- Function: seal a pipette's piston in a polished 4 mm plastic bore, with grease, over a stroke of up to 19.9 mm.
- The piston ends in a 3.8 mm collar. Below it come a notch 1.6 mm across and 1.1 mm long, and a nose 2.1 mm across and 1 mm long that tapers to 1.2 mm.
- The piston is moulded in two halves, so fine seams run along it. No air may pass there.
- At the lowest point, the bore ends 5.4 mm below the collar.
- A spring lifts twelve pistons together with as little as 4.1 N, so each seal must drag less than 0.34 N.
- It goes on by hand and comes off for service.
- It meets water and ethanol vapour, and steam at 121 °C.
- Needed: 60,000 a year.

Two leaks have to be closed, one along the bore and one along the piston's seams. A closed cap deals with the second: a 0.9 mm web lies under the piston's nose, so air at the seams has no way through.

EPDM stands steam and ethanol, and stretches 50% when its 1.4 mm hole passes the 2.1 mm nose. It runs in PFPE grease, as mineral grease would swell it.

- **Lip:** 4.15 mm across, so the bore squeezes it by 0.075 mm a side. Only this narrow edge touches; the body is 3.8 mm, which keeps drag low. Whether it stays under 0.34 N is to be tested.
- **Skirt:** 0.8 mm thick and 1.5 mm long, hollow inside so that the lip can give.
- **Hub:** 1.3 mm long in a 1.1 mm notch, so it is squeezed and can't shift when the stroke reverses.
- **Parting:** the mould parts at the end face, 0.18 mm from the lip's edge, so flash stays off the sealing line.

The part in OpenSCAD (millimetres):

```openscad
// Lip seal. Heights count up from the skirt's end face; the top, at SEAL_L, meets the piston's collar.
// Hub and skirt are drawn at their free sizes; it runs in PFPE grease.

$fn = 96;

SEAL_L = 4.7;
SEAL_D = 3.8;
SEAL_BORE = 1.4;
SEAL_HUB_L = 1.3;
NOSE_D = 2.1;
NOSE_L = 1;
// only a narrow edge touches the bore; 60 Shore A, ISO 3302 class M1
SKIRT_T = 0.8;
SKIRT_L = 1.5;
SEAL_LIP_D = 4.15;

r = SEAL_BORE / 2;
body = SEAL_D / 2;
lip = SEAL_LIP_D / 2;
nose = NOSE_D / 2;
hub = SEAL_L - SEAL_HUB_L;

// A solid about Z from its half section (radius, height).
rotate_extrude()
    polygon([
        [0, SKIRT_L],
        [body - SKIRT_T - 0.05, SKIRT_L],
        [body - SKIRT_T, 0],
        [body, 0],
        [lip, 0.18],
        [body, 0.45],
        [body - 0.05, SEAL_L],
        [r, SEAL_L],
        [r, hub],
        [nose, hub],
        [nose, hub - 0.3],
        [0.6, hub - NOSE_L],
        [0, hub - NOSE_L]
    ]);
```
